- Upper half of the outer flame ring of a paella burner. It spreads 7 kW of propane and air into small flames under the pan.
- Datum: ring axis, and the seam plane with the lower half as z = 0.
- Lower half: flat flanges with edges at radii 244 and 298 mm, joined gas-tight all round.
- Pan base: z 36, up to a radius of 310 mm.
- A pilot lies across the burner at 80° and ends above this ring at a radius of 268 mm. Its flame must travel from there to the ring's outer side.
- Flames are stable at about 10 W per mm² of port.
- Runs at 350 °C, among spills and salt.
- 500 a year.

7 kW at 10 W/mm² asks for about 700 mm² of ports. I take 1.6 mm holes, 360 of them in two staggered rows of 180, which gives 724 mm².

They sit on a 45° shoulder outside the crown, so the flames lean outward under the pan and spills don't stand over the holes. The shoulder keeps 6.9 mm flat between its bends, enough for both rows, which lie 3.2 mm apart.

Seven more ports cross the crown and the inner shoulder at 77.8°, just beside the pilot. Those on the crown are 4.5 mm apart and hand the flame over to the outer rows.

The shell is drawn from 1.21 mm DC01 in its enamelling grade, DC01EK, which draws well and takes enamel against heat and salt. It stands 18 mm high, which leaves 18 mm under the pan. The walls lean about 6° so that it leaves the die. Flat flanges meet the lower half edge to edge for a fused seam. Ports are drilled after drawing, so they stay round.

The part in FreeCAD (millimetres):

```python
"""Outer ring top."""

import math
import FreeCAD as App
import Part
from FreeCAD import Vector


def sin(angle):
    return math.sin(math.radians(angle))


THIN = 1.21
RING_R = {"Outer": 271, "Middle": 161, "Inner": 63}
SHELL_H, FLANGE_HALF, WALL_HALF, CROWN_HALF, SOLE_HALF = 18, 27, 20.6, 12, 19.3
SHOULDER, SHOULDER_R, ROOT_R, SOLE_R = 7.6, 5, 3.2, 4.2
PORT_D, PORT_ROWS = 1.6, (-1.6, 1.6)  # about 10 W to a square millimetre of port
PORTS = {"Outer": 180, "Middle": 140, "Inner": 56}  # in each row of the zigzag
EYE_PORTS = 40  # toward the centre of the inner ring
CARRY_PORTS, CARRY_ANGLE = (-9, -4.5, 0, 4.5, 9), {"Outer": -2.2, "Inner": -10}  # they carry the pilot's flame over the crown
BLANK_FROM, BLANK_TO = -9.5, 2.5  # beside the thermocouples the middle ring has no ports, so that they prove the pilot alone
BLANK_CARRY = [(3 + 1.5 * k, -3.5 - 1.5 * k) for k in range(5)]  # out and round, from the pilot to the first port past the blank
PILOT_ANGLE = 80


def port_places(ring):
    """A place for each flame port, looking out of the ring."""
    def on_shoulder(side, row):
        down = SHOULDER / 2 + row * sin(45)
        return App.Placement(Vector(RING_R[ring] + side * (CROWN_HALF + down), 0, SHELL_H - THIN / 2 - down),
                             App.Rotation(Vector(0, 1, 0), side * 45))

    def on_crown(x):
        return App.Placement(Vector(RING_R[ring] + x, 0, SHELL_H - THIN / 2), App.Rotation())

    rows = [(1, row, PORTS[ring], k / 2) for k, row in enumerate(PORT_ROWS)] + [(-1, 0, EYE_PORTS, 0)] * (ring == "Inner")
    ports = [((k + shift) * 360 / count, on_shoulder(side, row)) for side, row, count, shift in rows for k in range(count)]
    if ring in CARRY_ANGLE:
        carriers = [on_crown(x) for x in CARRY_PORTS] + [on_shoulder(-1, row) for row in PORT_ROWS] * (ring == "Outer")
        ports += [(PILOT_ANGLE + CARRY_ANGLE[ring], port) for port in carriers]
    else:
        ports = [(angle, port) for angle, port in ports if not BLANK_FROM < angle - PILOT_ANGLE < BLANK_TO]
        ports += [(PILOT_ANGLE + turn, on_crown(x)) for x, turn in BLANK_CARRY]
    return [App.Placement(Vector(), App.Rotation(Vector(0, 0, 1), angle)) * port for angle, port in ports]


def shifted(corners, by):
    """A polyline moved to its left."""
    lefts = [Vector(-(b - a).z, 0, (b - a).x).normalize() for a, b in zip(corners, corners[1:])]
    mitres = [lefts[0], *((a + b) * (1 / (1 + a.dot(b))) for a, b in zip(lefts, lefts[1:])), lefts[-1]]
    return [p + m * by for p, m in zip(corners, mitres)]


def fillet_polyline(corners, radii):
    """The edges of a polyline with its inner corners rounded."""
    edges, start = [], corners[0]
    for a, b, c, r in zip(corners, corners[1:], corners[2:], radii):
        before, after = (b - a).normalize(), (c - b).normalize()
        half_turn = before.getAngle(after) / 2
        reach = r * math.tan(half_turn)
        first, last = b - before * reach, b + after * reach
        middle = b + (after - before).normalize() * (r / math.cos(half_turn) - r)
        edges += [Part.LineSegment(start, first).toShape(), Part.Arc(first, middle, last).toShape()]
        start = last
    return edges + [Part.LineSegment(start, corners[-1]).toShape()]


def bent_strip(corners, t, radii):
    """The section of a strip t thick, whose middle runs through corners and rounds them on radii."""
    corners = [Vector(x, 0, z) for x, z in corners]
    turns = [math.copysign(1, -(b - a).cross(c - b).y) for a, b, c in zip(corners, corners[1:], corners[2:])]
    left, right = shifted(corners, t / 2), shifted(corners, -t / 2)
    left_radii = [r - turn * t / 2 for r, turn in zip(radii, turns)]
    right_radii = [r + turn * t / 2 for r, turn in zip(radii, turns)]
    edges = fillet_polyline(left, left_radii)
    edges.append(Part.LineSegment(left[-1], right[-1]).toShape())
    edges += fillet_polyline(right[::-1], right_radii[::-1])
    edges.append(Part.LineSegment(right[0], left[0]).toShape())
    return Part.Face(Part.Wire(edges))


def shell_section(ring, upper, flange=FLANGE_HALF):
    """The section of a shell, from its inner flange over the crown, or under the sole, to its outer flange."""
    way, top = 1 if upper else -1, SHELL_H - THIN / 2
    arch = [(CROWN_HALF, top), (CROWN_HALF + SHOULDER, top - SHOULDER)] if upper else [(SOLE_HALF, top)]
    half = [*arch, (WALL_HALF, THIN / 2), (flange, THIN / 2)]
    line = [(RING_R[ring] - x, way * z) for x, z in half[::-1]] + [(RING_R[ring] + x, way * z) for x, z in half]
    return bent_strip(line, THIN, [ROOT_R, *([SHOULDER_R] * 4 if upper else [SOLE_R] * 2), ROOT_R])


ring = "Outer"

shell = shell_section(ring, upper=True).revolve(Vector(0, 0, 0), Vector(0, 0, 1), 360)
port = Part.makeCylinder(PORT_D / 2, 2 * THIN, Vector(0, 0, -THIN))
shell = shell.cut([port.transformed(place.toMatrix()) for place in port_places(ring)])

result = shell
Part.show(result)
```
